- A short spacer that keeps the two flanges of a rake's channel-shaped wing apart and ties them together. The rake pushes stones aside on a beach.
- The flanges are 3 mm stainless steel, with their inner faces 108 mm apart. Each has one 5.5 mm hole, the two in line.
- At one end of the wing a 2 mm plate lies on each flange as well, held by the same screw.
- Stainless M5 screws come from outside, at top and bottom, and must come out again when a bent wing is changed.
- Room round the holes' axis: about 28 mm along the wing and 31 mm across it. At one end of the wing the post stands turned by 25°.
- Knocks of up to 460 N from stones; salt water and sand.
- Eight pieces a year, four in each robot.

The flanges set the length, 108 mm, and the rest is a question of getting a good thread into each end cheaply. A turned spacer would need drilling from both sides. Aluminium slot profile, 20 × 20, already has a 4.2 mm core right through it, which is the tapping size for M5. So the post is sawn to length and tapped 18 mm deep at each end.

A 12 mm screw through the 3 mm flange reaches 9 mm into the post. A 16 mm one, where the extra plate lies, reaches 11 mm. Both stop well short of the thread's end. Set dry, a stainless screw seizes in aluminium in salt water, and would not come out again. So each screw is set with medium-strength threadlocker, which fills the thread, keeps the water out and still yields to a hand key.

The 20 mm square end gives the flange a broad seat, so it does not tilt round the screw when a stone hits. Turned by 25°, the square takes up under 27 mm each way and still fits the room. Knocks of 460 N are nothing for this section. The flanges shut the slots' ends, so wet sand stays behind the lips until it is rinsed out from the side.

The model, in build123d:

```python
"""Rake post. It lies along x, with its middle at the origin; in the wing it stands upright."""

import math
from functools import cache
from build123d import *

P = 20
SLOT_HALF = [(3.1, 10), (3.1, 8.4), (5.4, 8.4), (5.4, 6.5), (2.9, 4)]  # across the slot, out from the core
VOID_QUARTER = [(8.2, 3.1), (5.8, 3.1), (2.9, 6)]  # between the two cores of a 20 x 40
CORE_D = 4.2
PROFILE_R = 1.5
CLEAR = {3: 3.4, 4: 4.5, 5: 5.5, 6: 6.6, 8: 9}
PITCH = {3: 0.5, 4: 0.7, 5: 0.8, 6: 1, 8: 1.25, 10: 1.5}
SHEET = 3
SINK_LEAD = 1  # a countersink runs on above the head, into its counterbore
TRACK_Y = 295
BEAM_SIDE = 40
BEAM_X = (135, 716)
CROSS_X, CROSS_Z = (300, 470, 640), 60
RAIL_Y, RAIL_Z, RAIL_X = 186, 100, (-55, 765)
RAIL_TOP, DECK_Z, FACE_Y = RAIL_Z + P, CROSS_Z + P, RAIL_Y + P / 2
RAIL_SLOTS = (RAIL_Z - P / 2, RAIL_Z + P / 2)
SLOPE = 47
COS, SIN = math.cos(math.radians(SLOPE)), math.sin(math.radians(SLOPE))
TRAY_N = 190
POST_X = (70, 224)
PLATE_SCREWS, EAR_BOLTS = [[(x, z) for z in RAIL_SLOTS] for x in (-35, 62)]
WING_H = 114
WING_T = 3
ANCHOR_SCREWS = (28, 50)
ANCHOR_POST_Z = 178
SHARE_ANCHOR, SHARE_ANCHOR_SCREWS = (260, RAIL_SLOTS[1]), (282, 320)
MAST_X, MAST_Y, ARM_S, ARM_END_N = CROSS_X[2], 70, 770, 35
MAST_Z = DECK_Z + SHEET
KNEE_Z = (ARM_S - MAST_X * COS) / SIN
KNEE_N = KNEE_Z * COS - MAST_X * SIN
CHUTE_POST_Z = 403
FROM_BASE = (Align.CENTER, Align.CENTER, Align.MIN)
X, Y, Z = Vector(1, 0, 0), Vector(0, 1, 0), Vector(0, 0, 1)


def span(pair):
    return pair[1] - pair[0]


def polar(r, degrees, centre=(0, 0)):
    return centre[0] + r * math.cos(math.radians(degrees)), centre[1] + r * math.sin(math.radians(degrees))


def hole(at, along, d, depth, **more):
    return {"at": list(at), "along": list(along), "d": d, "depth": depth, **more}


def tapped(at, along, thread, depth, into_bore=False):
    return hole(at, along, round(thread - PITCH[thread], 1), depth + 3 * PITCH[thread] * (not into_bore), tap=thread, tap_depth=depth)


def drill(holes):
    """Drilled, tapped and countersunk holes in the open part."""
    for h in holes:
        with Locations(Plane(h["at"], z_dir=h["along"])):
            Cylinder(h.get("ream", h["d"]) / 2, h["depth"], align=FROM_BASE, mode=Mode.SUBTRACT)
            if "tap" in h:
                Cylinder(h["tap"] / 2, h["tap_depth"], align=FROM_BASE, mode=Mode.SUBTRACT)
            if "countersink" in h:
                with Locations((0, 0, -SINK_LEAD)):
                    Cone(h["countersink"] / 2 + SINK_LEAD, 0, h["countersink"] / 2 + SINK_LEAD, align=FROM_BASE, mode=Mode.SUBTRACT)


@cache
def profile_section(cells):
    cores = [(0, (k - (cells - 1) / 2) * P) for k in range(cells)]
    with BuildSketch() as section:
        RectangleRounded(P, cells * P, PROFILE_R)
        for core in cores:
            for angle in (0, 90, 180, 270):
                if cells == 1 or angle != (0 if core[1] < 0 else 180):
                    with Locations(Location(core, angle)):
                        Polygon(*SLOT_HALF[::-1], *[(-a, b) for a, b in SLOT_HALF], align=None, mode=Mode.SUBTRACT)
        with Locations(*cores):
            Circle(CORE_D / 2, mode=Mode.SUBTRACT)
        if cells == 2:
            upper = VOID_QUARTER + [(-a, b) for a, b in VOID_QUARTER[::-1]]
            Polygon(*upper, *[(-a, -b) for a, b in upper], align=None, mode=Mode.SUBTRACT)
    return section.sketch


def stick(cells, ends, mitres=(0, 0), holes=()):
    return {"cells": cells, "ends": ends, "mitres": mitres, "holes": holes}


def down_holes(*xs):
    return [hole((x, 0, P), -Z, CLEAR[5], 2 * P) for x in xs]


def core_threads(half, *zs):
    return [tapped((k * half, 0, z), -k * X, 5, 18) for k in (-1, 1) for z in zs]


def side_holes(*points):
    return [hole((x, P / 2, z), -Y, CLEAR[5], P) for x, z in points]


def rack_post(x, *holes):
    top = (TRAY_N + x * SIN) / COS - RAIL_TOP
    return stick(1, (0, top), (0, SLOPE), [FOOT_THREAD, hole((top - P / 2 / COS, 0, P / 2), -Z, CLEAR[5], P), *holes])


BEAM_YS = (TRACK_Y - BEAM_SIDE, TRACK_Y + BEAM_SIDE)
MAST_YS = (-MAST_Y, 0, MAST_Y)
FOOT_THREAD = tapped((0, 0, 0), X, 5, 18)  # in the foot of other posts; the rake post has a thread at both ends
RAKE_POST_L = WING_H - 2 * WING_T
STAY_L = RAKE_POST_L - P
STICKS = {
    "Track beam": stick(1, BEAM_X, holes=[tapped((BEAM_X[0], 0, 0), X, 5, 24)]),
    "Front member": stick(2, (-BEAM_YS[1] - P / 2, BEAM_YS[1] + P / 2), holes=down_holes(*[k * y for y in BEAM_YS for k in (-1, 1)])),
    "Rear member": stick(2, (-BEAM_YS[1] - P / 2, BEAM_YS[1] + P / 2), holes=down_holes(*[k * y for y in BEAM_YS for k in (-1, 1)], *MAST_YS)),
    "Middle member": stick(2, (-BEAM_YS[0] - P / 2, BEAM_YS[0] + P / 2), holes=down_holes(-BEAM_YS[0], BEAM_YS[0])),
    "Base rail": stick(2, RAIL_X, holes=down_holes(*ANCHOR_SCREWS, *POST_X, *CROSS_X) + side_holes(*[(x, z - RAIL_Z) for x, z in EAR_BOLTS + [(x, SHARE_ANCHOR[1]) for x in SHARE_ANCHOR_SCREWS]])),
    "Short post": rack_post(POST_X[0], *side_holes((ANCHOR_POST_Z - RAIL_TOP, 0))),
    "Tall post": rack_post(POST_X[1]),
    "Rack bar": stick(1, (P / 2 - RAIL_Y, RAIL_Y - P / 2), holes=core_threads(RAIL_Y - P / 2, 0)),
    "Motor bar": stick(2, (-FACE_Y, FACE_Y), holes=core_threads(FACE_Y, -P / 2, P / 2)),
    "Mast post": stick(1, (0, KNEE_Z - MAST_Z), (0, SLOPE / 2), [FOOT_THREAD]),
    "Mast arm": stick(1, (0, ARM_END_N - KNEE_N), (-SLOPE / 2, 0)),
    "Chute post": stick(1, (0, CHUTE_POST_Z - MAST_Z), holes=[FOOT_THREAD]),
    "Rake stay": stick(1, (-STAY_L / 2, STAY_L / 2), holes=core_threads(STAY_L / 2, 0)),
    "Rake post": stick(1, (-RAKE_POST_L / 2, RAKE_POST_L / 2), holes=core_threads(RAKE_POST_L / 2, 0)),
}


def profile(cells, ends, mitres, holes):
    with BuildPart() as bar:
        with BuildSketch(Plane.YZ.offset(ends[0] - P)):
            add(profile_section(cells))
        extrude(amount=span(ends) + 2 * P)
        for x, mitre, keep in zip(ends, mitres, (Keep.TOP, Keep.BOTTOM)):
            split(bisect_by=Plane((x, 0, 0), z_dir=(*polar(1, -mitre), 0)), keep=keep)
        drill(holes)
    return bar.part


result = profile(**STICKS['Rake post'])
```
